Please design the piece that finishes the lower edge of a round robot's bumper. Datum: the robot's centre axis and the floor.

The bumper shell above has an outside radius of 175 mm and ends in a flat edge at 23 mm height. It covers the front half, less 3.6° at each end. Six bosses end at the same height, at radius 170.8, 12°, 45° and 78° either side of the front; each has a 1.9 mm hole for a 2.2 mm thread-forming screw.

The body behind has a wall of radius 163.1 and a lip of radius 170, whose top is at 17 mm. The gap over that lip should be covered. The bumper moves back 4 mm. Sideways it must stop after 3.1 mm, against pads on the body at radius 164.6, 83° either side of the front, between 14.4 and 22 mm height.

Door sills of 15 mm pass underneath. The robot weighs 3.4 kg and bumps at 0.25 m/s. We make 200,000 a year.

Two heights bound the section: the shell's edge at 23 mm and the lip at 17 mm. I set the underside at 17.5 mm, which clears the lip by 0.5 mm and a 15 mm sill by 2.5 mm.

The section is an L. A 2.5 mm wall continues the skin, and a 2 mm foot reaches in to radius 167.7. There it overlaps the lip by 2.3 mm and hides the gap. After 4 mm of travel it still clears the body's wall, by 0.6 mm at the foot and 0.4 mm at the screw columns. The same edge meets the side pads after 3.1 mm, so no separate stops are needed.

Six columns, 6.7 mm across, rise to the shell's bosses. Screws enter from below, with their heads sunk in 4.6 mm counterbores under 1.5 mm of plastic.

It is injection moulded in PC-ABS, which is tough enough for daily knocks. The outer wall leans 0.2 mm over its height, and everything draws up and down without slides.

The model, in CadQuery:

```python
"""Bumper strip."""

import math
import cadquery as cq

R = 175
STRIP_Z = 17.5
SEAM_Z = 23
BUMPER_END = 3.6
WALL, THIN, DRAFT = 2.5, 2, 0.6
R_DECK = 167.5
SMALL_CLEAR = 2.5
SIDES = (1, -1)


def pair(*places):
    """Each place on the right, and its mirror image on the left."""
    return [(side * x, y) for x, y in places for side in SIDES]


def polar(r, angle, centre=(0, 0)):
    return centre[0] + r * math.cos(math.radians(angle)), centre[1] + r * math.sin(math.radians(angle))


STRIP_SCREWS = pair(*[polar(170.8, a - 90) for a in (12, 45, 78)])


def posts(places, d, z0, z1):
    """Drafted bosses, pins or cored holes, d across at z0."""
    height = z1 - z0
    post = cq.Solid.makeCone(
        d / 2,
        d / 2 - height * math.tan(math.radians(DRAFT)),
        height,
        cq.Vector(0, 0, z0),
        cq.Vector(0, 0, 1),
    )
    return cq.Workplane("XY").pushPoints(places).eachpoint(lambda loc: post.moved(loc))


def holes(places, d, z0, z1):
    """Plain pin holes and seats."""
    return cq.Workplane("XY").workplane(offset=z0).pushPoints(places).circle(d / 2).extrude(z1 - z0)


strip = (
    cq.Workplane("XZ")
    .polyline([
        (R, SEAM_Z),
        (R - 0.2, STRIP_Z),
        (R_DECK + 0.2, STRIP_Z),
        (R_DECK + 0.2, STRIP_Z + THIN),
        (R - WALL - 0.1, STRIP_Z + THIN),
        (R - WALL, SEAM_Z),
    ])
    .close()
    .revolve(180 - 2 * BUMPER_END, (0, 0, 0), (0, 1, 0))
    .faces("<Z")
    .edges("%CIRCLE")
    .edges(cq.selectors.RadiusNthSelector(-1))
    .fillet(1.5)
    .rotate((0, 0, 0), (0, 0, 1), 180 + BUMPER_END)
)
strip = (
    strip
    .union(posts(STRIP_SCREWS, 6.7, STRIP_Z + 0.5, SEAM_Z))
    .cut(posts(STRIP_SCREWS, 4.6, STRIP_Z, SEAM_Z - 1.5))
    .cut(holes(STRIP_SCREWS, SMALL_CLEAR, STRIP_Z, SEAM_Z))
)

result = strip
```
